To set a robot joint's zero, a sprung feeler on one link drops into a notch on the other. Five joints should share one notched pin. Sizes are from the face on which the pin stands.

- Each joint has a 5 mm reamed hole, at least 11 mm deep or open at the back.
- The feeler is 4 mm thick and pointed, and it rests 1 mm clear of the pin.
- On four joints it comes straight down the pin's axis and rests with its tip 16 mm above the face.
- On the fifth it comes from the side, 11 mm above the face, and rests with its tip 5 mm from the pin's axis.
- Nothing may stand more than 6 mm from the axis.
- The pin must never turn or work loose. The feeler's force is light.
- One pin stands in oil, the others in dusty air. 6,000 a year.

The feeler's resting places fix the head: 15 mm high and 8 mm in diameter, so that the tip is 1 mm clear both from above and from the side.

Two V-notches make one pin fit all five joints. One runs across the end and the other down the side, and both lie in the same plane through the axis. Each is 1.2 mm deep with a right angle, so the pointed tip centres itself on both flanks.

The shank is 10 mm long and 0.02 mm over 5 mm, a press fit that keeps the pin from turning without glue or a screw. The head's shoulder stops it at the right height.

At 6,000 a year the pin is turned from C45 bar in a collet, then notched on the mill. C45 is hard enough for a light feeler that touches only when a zero is set. Zinc plating protects the pins that stand in dusty air.

CAD program (CadQuery, mm):

```python
"""Notch pin."""

import cadquery as cq

LEAD_IN = 0.5
TIGHT = 0.02
NOTCH_D = 8
NOTCH_L = 15
NOTCH_SHANK = (5, 10)
NOTCH_DEPTH = 1.2

length = NOTCH_L
shank_r = (NOTCH_SHANK[0] + TIGHT) / 2
head_r = NOTCH_D / 2

# Half outline, with a lead-in on each free corner
outline = [
    (0, -NOTCH_SHANK[1]),
    (shank_r - LEAD_IN, -NOTCH_SHANK[1]),
    (shank_r, -NOTCH_SHANK[1] + LEAD_IN),
    (shank_r, 0),
    (head_r - LEAD_IN, 0),
    (head_r, LEAD_IN),
    (head_r, length - LEAD_IN),
    (head_r - LEAD_IN, length),
    (0, length),
]
pin = cq.Workplane("XZ").polyline(outline).close().revolve(360, (0, 0), (0, 1))

v = [(-NOTCH_DEPTH, 0), (0, -NOTCH_DEPTH), (NOTCH_DEPTH, 0)]
end_notch = (
    cq.Workplane("YZ", origin=(0, 0, length))
    .polyline(v)
    .close()
    .extrude(NOTCH_D, both=True)
)
side_notch = (
    cq.Workplane(cq.Plane((NOTCH_D / 2, 0, 0), (0, -1, 0), (0, 0, 1)))
    .polyline(v)
    .close()
    .extrude(length)
)

result = pin.cut(end_notch).cut(side_notch)
```
